- The foot of a nutation damper: an upright tube half full of silicone oil, which calms a spinning probe's wobble. This piece closes the tube's lower end and stands it on a shelf.
- Tube: aluminium, 25 mm outside, 22 mm bore, 400 mm long.
- Shelf: 21 mm thick, with one 9 mm hole on the tube's axis. An M8 x 30 screw comes up through it.
- The whole damper weighs about 0.3 kg, with its middle 220 mm above the shelf. Launch puts 3 g across it.
- No oil may escape into vacuum over years.
- Quantity: 1 a year.

Sealing comes first, so the screw must never reach the oil. I turn the end from 6061-T6 bar with a blind M8 thread. The drilling stops 16.75 mm up a piece 28 mm long, which leaves 11 mm of solid metal under the oil. The screw enters 9 mm of a 13 mm thread, so it clamps before it bottoms.

The body is 25 mm across, flush with the tube, and the joint is an outside weld on a square shoulder. Above the shoulder a 21.7 mm spigot enters the 22 mm bore by 6 mm and centres the tube while it is welded. The weld's heat runs down through the 22 mm of body below, and 6061-T6 softens within about 25 mm of a weld, so I count the whole thread as soft. At a yield of 80 N/mm², or 46 in shear, and with half of the 9 mm as metal, it still holds π x 8 x 4.5 x 46, or about 5 kN.

One screw is enough: 0.3 kg at 3 g, 220 mm up, makes 1.9 N m. On a foot of 12.5 mm radius that needs about 155 N of clamping. An M8 tightened to 5 N m gives about 3 kN, which the softened thread bears; don't tighten it further.

The part in OpenSCAD (millimetres):

```openscad
// Damper end.

$fn = 96;

PITCH = 1.25;  // M8
CHAMFER = 0.5;
DAMPER_END = [
    [0, 0],
    [12.5 - CHAMFER, 0], [12.5, CHAMFER],
    [12.5, 22], [10.85, 22],
    [10.85, 28 - CHAMFER], [10.85 - CHAMFER, 28],
    [0, 28]
];
eps = 0.01;

// A hole that goes up from z = 0.
module drill(d, depth) {
    translate([0, 0, -eps])
        cylinder(d = d, h = depth + eps);
}

// Blind thread, drilled three pitches deeper.
module tap(d, depth) {
    drill(d, depth);
    drill(d - PITCH, depth + 3 * PITCH);
}

difference() {
    rotate_extrude() polygon(DAMPER_END);
    tap(8, 13);
}
```
